The deck panels of an unmanned carrier overhang their last row of supports, and must not sag when someone steps on the edge. Design a short support for this overhang. It starts at the outer face of a 35 mm high steel bearer and rests on the 1.5 mm steel roof. The panel's underside is 39 mm above the roof, with a gasket between that is 4 mm thick when squeezed. The panel's edge is folded down, and the fold's inner face is 139.5 mm out from the bearer. Allow for a foot load of 1 kN, and for rain, mud and washing. Twelve go into each vehicle, 1,200 a year.

Taking 4 mm of gasket from 39 mm leaves 35 mm, the height of the bearer, so the gasket lies on one level. A piece of 35 mm square tube with a 1.5 mm wall gives that height without any folding.

Strength is no issue. The tube lies flat on the roof, and 1 kN spread along its two upright walls, 2 × 1.5 × 90 mm, is under 4 MPa. A foot at the fold is harder on it, as the panel then levers over the tube's outer end. With the screws in the middle of the bearer, 17.5 mm behind its face, that end takes 1 kN × 157 / 107.5 = 1.46 kN. Even if the thin roof gave way and the bearer alone held the tube, this would bend it with 1.46 kN × 90 mm = 131 N m. On a section modulus of about 2,050 mm³ that is 64 MPa, and S235 yields at 235 MPa. What matters is reach. At 90 mm it supports the panel to within 49.5 mm of the fold, and leaves room for a plug in its open end and for hands and cavity wax.

S235 welds easily to bearer and roof. The saw cuts both ends square, and there are no holes: the deck's screws go into the bearer, so nothing here has to line up. It is powder coated with the hull and waxed inside before the plug goes in.

The model, in CadQuery:

```python
"""Outrigger. It lies along x with the origin at its middle: the bearer's outer face is at x = -45, the roof at z = -17.5."""

import cadquery as cq

BEARER, BEARER_WALL = 35, 1.5
OUTRIGGER_L = 90

size = BEARER
wall = BEARER_WALL
length = OUTRIGGER_L

bore = (
    cq.Workplane("XY")
    .box(length, size - 2 * wall, size - 2 * wall)
    .edges("|X")
    .fillet(wall)
)

tube = (
    cq.Workplane("XY")
    .box(length, size, size)
    .edges("|X")
    .fillet(2 * wall)
    .cut(bore)
)

result = tube
```
